- Hollow link between the roll joint and the wrist fork of a six-axis arm.
- Datum: middle of the rear face; y forward, z up, x to the right as seen from behind.
- Rear: an eight-sided flange, 112 × 112 mm, with M6 threads at x, z = (±39, ±39) and 4 mm dowels at (24, −48) and (−24, 48).
- Front, at y = 327: the fork, 126 × 104 mm with its covers, with M6 threads at (±34, ±44) and dowels at (−22, −45) and (22, 45).
- The rear screws go in from the forearm's side, the front ones too, with a straight key from outside.
- Inside: a cable loom along the axis, and a bracket that reaches 62 mm in from the fork.
- On top: M3 cable mounts at y = 45 and 273.
- Loads: 177 N m bending at the rear, 50 N m twist.
- 20 a year; it must be light.

Every gram here loads the joints behind it, so the forearm is a thin shell. A hollow form that changes section along its length suits a casting, and at 20 a year a sand mould is the right one. I use A356.

The section is eight-sided. It starts at 112 × 112 mm to meet the flange, draws in to 86 × 88 mm, and widens to 124 × 108 mm at the fork. At the waist the wall is about 5 mm. Even the full 177 N m there would give only about 6 MPa, so the mould sets the wall, not the load.

Both ends have M6 holes through 11 mm of metal. Scoops in the outer corners run out from each hole, so that screw and key come in straight from outside while the inside stays closed.

Only the end faces and holes are machined. The dowel holes are reamed 0.02 mm over size to slide on. Two round pads on top take the cable mounts.

The part in CadQuery (millimetres):

```python
"""Forearm. The origin is the wrist centre, 535 mm ahead of the rear face; y points to the rear, x to the left as seen from behind, z up."""

import math
import cadquery as cq

FOREARM = 650
CLEAR = {2.5: 2.9, 3: 3.4, 4: 4.5, 5: 5.5, 6: 6.6, 8: 9, 10: 11, 12: 13.5}
DOWEL_PLAY = 0.02  # a dowel slides into a hole that is reamed so much over its size


def corners(u, v):
    return [(-u, -v), (-u, v), (u, -v), (u, v)]


def outline(points, r):
    """A polygon with rounded corners."""
    wire = cq.Wire.makePolygon([cq.Vector(u, v, 0) for u, v in points], close=True)
    return wire.fillet2D(r, wire.Vertices())


def oblong(u0, u1, v0, v1, r):
    return outline([(u0, v0), (u1, v0), (u1, v1), (u0, v1)], r)


def even(rows, count):
    """Rows at even steps, on curves through the given ones that never overshoot."""
    rates = [[(v - u) / (b[0] - a[0]) for u, v in zip(a, b)] for a, b in zip(rows, rows[1:])]
    slopes = [rates[0], *([2 * p * q / (p + q) if p * q > 0 else 0 for p, q in zip(a, b)] for a, b in zip(rates, rates[1:])), rates[-1]]
    for i in range(count):
        s = rows[0][0] + (rows[-1][0] - rows[0][0]) * i / (count - 1)
        k = max(j for j in range(len(rows) - 1) if rows[j][0] <= s)
        h = rows[k + 1][0] - rows[k][0]
        t = (s - rows[k][0]) / h
        yield [(1 + 2 * t) * (1 - t) ** 2 * a + t * (1 - t) ** 2 * h * p + t * t * (3 - 2 * t) * b + t * t * (t - 1) * h * q
               for a, b, p, q in zip(rows[k], rows[k + 1], slopes[k], slopes[k + 1])]


def octagon(half, high, cut, r):
    right = [(half - cut, -high), (half, cut - high), (half, high - cut), (half - cut, high)]
    return outline(right + [(-u, v) for u, v in right[::-1]], r)


def flowing(table, r, sections):
    """Lofts eight-sided sections with blended edges: rows of (y, half width, half height, corner cut)."""
    rows = [(-y, *sizes) for y, *sizes in table]
    wires = [octagon(*sizes, r).moved(cq.Plane.named("XZ", (0, -height, 0)).location)
             for height, *sizes in even(rows, sections)]
    return cq.Workplane(obj=cq.Solid.makeLoft(wires))


ELBOW_FRONT = -104
J4_FLANGE_THICK = 10
FOREARM_ROOT, FORK_ROOT = FOREARM + ELBOW_FRONT - 1 - J4_FLANGE_THICK, 208
ROOT_HOLES, FORK_HOLES = corners(39, 39), corners(34, 44)
ROOT_DOWELS = [(24, -48), (-24, 48)]
FOREARM_ROWS = [(FOREARM_ROOT, 56, 56, 20), (490, 54, 54, 28), (400, 47, 48, 24), (330, 43, 44, 21), (295, 44, 45, 21), (255, 55, 51, 21), (FORK_ROOT, 62, 54, 17)]
FOREARM_ROOM = [(FOREARM_ROOT + 2, 46, 46, 32), (490, 48, 48, 34), (400, 42, 43, 22), (330, 38, 39, 18), (295, 39, 40, 19), (255, 46, 43, 28), (FORK_ROOT - 2, 44, 44, 27)]
FOREARM_SECTIONS = 22
FOREARM_REAR = cq.Plane((0, FOREARM_ROOT, 0), (-1, 0, 0), (0, 1, 0))
FOREARM_FRONT = cq.Plane((0, FORK_ROOT, 0), (1, 0, 0), (0, -1, 0))
FOREARM_TIES = [(0, 490, 56), (0, 262, 54)]  # pads for cable mounts
FORK_DOWELS = [(22, -45), (-22, 45)]


def forearm_body():
    forearm = flowing(FOREARM_ROWS, 12, FOREARM_SECTIONS)
    for tie in FOREARM_TIES:
        forearm = forearm.union(cq.Workplane("XY", origin=tie).circle(18 / 2).extrude(-10))
    forearm = forearm.cut(flowing(FOREARM_ROOM, 8, FOREARM_SECTIONS))
    for on, holes, length in ((FOREARM_REAR, ROOT_HOLES, 130), (FOREARM_FRONT, FORK_HOLES, 90)):  # scoops for the bolts and a straight driver
        scoop = cq.Solid.makeLoft(
            [oblong(rise - 6, 40, -6, 6, 5.9).moved(cq.Location(cq.Vector(0, 0, -w))) for w, rise in ((11, 0), (40, 0), (length, 2))],
            True,
        )
        for u, v in holes:
            turn = cq.Location(cq.Vector(u, v, 0), cq.Vector(0, 0, 1), math.degrees(math.atan2(v, u)))
            forearm = forearm.cut(cq.Workplane(obj=scoop.moved(on.location * turn)))
    return forearm


body = forearm_body()

# bolt and dowel holes in both end faces
for on, holes, dowels in ((FOREARM_REAR, ROOT_HOLES, ROOT_DOWELS), (FOREARM_FRONT, FORK_HOLES, FORK_DOWELS)):
    body = (
        body.copyWorkplane(cq.Workplane(on))
        .pushPoints(holes)
        .hole(CLEAR[6], 11)
        .copyWorkplane(cq.Workplane(on))
        .pushPoints(dowels)
        .cboreHole(4 + DOWEL_PLAY - 0.2, 4 + DOWEL_PLAY, 5.5, 6.5)
    )

# M3 holes for the cable mounts
for tie in FOREARM_TIES:
    body = body.copyWorkplane(cq.Workplane("XY", origin=tie)).pushPoints([(0, 0)]).hole(3, 12)

result = body
```
